- Purpose: the spindle of a quadcopter motor that turns anticlockwise seen from above. It carries the bell and the propeller.
- Heights are from the motor's mounting face, z = 0.
- Two ball bearings of 4 mm bore sit at z = 0.3 to 4.3 and 7 to 11. The rotor must go in and out by hand, without force on the balls.
- The aluminium bell has a 5.5 mm bore from z = 12.7 to 17.2 and must never slip.
- The propeller sits at z = 17.2: 7 mm high, bore 5 mm, and it must run true.
- Above it goes a 7 mm high M5 lock nut, whose nylon ring ends 6.7 mm up. Drag should tighten it.
- Below z = 0 there is a clear opening 9.8 mm across and 5 mm deep.
- Pull 10 N upward at up to 26,000 rpm. Blade strikes happen.
- 4,000 a year.

Blade strikes and running bearings call for a hard shaft, so I use 420 stainless: turned from 7 mm bar, hardened and ground. Heading the collar would save about 5.5 g of chips a shaft, or 22 kg a year, too little to pay for its dies. The thread is rolled before hardening.

The journal is ground to 3.99 mm, so it slides through both 4 mm bearings. A shoulder rests on the upper inner ring. Below, a 3.2 mm groove takes an E-clip, which with a 0.3 mm washer carries the pull into the lower bearing. At the groove that is 10/8.0 = 1.2 MPa. The shaft ends 1.8 mm below the face.

The bell's seat is 5.515 mm, a press fit of 0.015 mm, and a 7 mm collar stops it at z = 12.7.

Above, a plain 5 mm shank centres the propeller. The M5 x 0.8 thread takes the top 10.6 mm and ends at 32.5, so a full thread shows above the nylon. It is right-hand: drag on an anticlockwise propeller turns the nut tighter.

The part in build123d (millimetres):

```python
"""Motor shaft."""

from build123d import *

BEARING_BORE = 4
JOURNAL_D = BEARING_BORE - 0.01  # f6, oiled: the shaft slides through both bearings, so no press force crosses their balls and the bell can be pulled
TUBE_H = 11
LEAD_IN = 0.3
CEILING_Z = 12.7
SEAT_Z = 17.2
HUB_BORE, HUB_PRESS, COLLAR_D, COLLAR_T, SPACER_D = 5.5, 0.015, 7, 0.9, 5.4  # pressed with retaining compound; the nut clamps the hub on the collar too
SHAFT_D = 5
SHAFT_TOP = 32.5
DIMPLE_D, DIMPLE_DEEP = 2, 0.6  # only for a version with a left-hand thread; this shaft has no dimple
SHAFT_END = -1.8
CLIP_GROOVE = 3.2
GROOVE_W = 0.65
DOWN = (Align.CENTER, Align.CENTER, Align.MAX)


def section(points):
    """Half section (radius, z) of a round piece."""
    with BuildSketch(Plane.XZ) as face:
        Polygon(*points, align=None)
    return face.sketch


left = False

journal, seat, stud, groove = JOURNAL_D / 2, (HUB_BORE + HUB_PRESS) / 2, SHAFT_D / 2, CLIP_GROOVE / 2
with BuildPart() as shaft:
    revolve(section([(0, SHAFT_END), (journal - LEAD_IN, SHAFT_END), (journal, SHAFT_END + LEAD_IN), (journal, -GROOVE_W), (groove, -GROOVE_W), (groove, 0), (journal, 0),
                     (journal, TUBE_H), (SPACER_D / 2, TUBE_H), (SPACER_D / 2, CEILING_Z - COLLAR_T), (COLLAR_D / 2, CEILING_Z - COLLAR_T), (COLLAR_D / 2, CEILING_Z),
                     (seat, CEILING_Z), (seat, SEAT_Z - 0.8), (stud, SEAT_Z - 0.3), (stud, SHAFT_TOP - 0.5), (stud - 0.5, SHAFT_TOP), (0, SHAFT_TOP)]), Axis.Z)
    if left:
        with Locations((0, 0, SHAFT_TOP)):
            Cone(0, DIMPLE_D / 2, DIMPLE_DEEP, align=DOWN, mode=Mode.SUBTRACT)

result = shaft.part
```
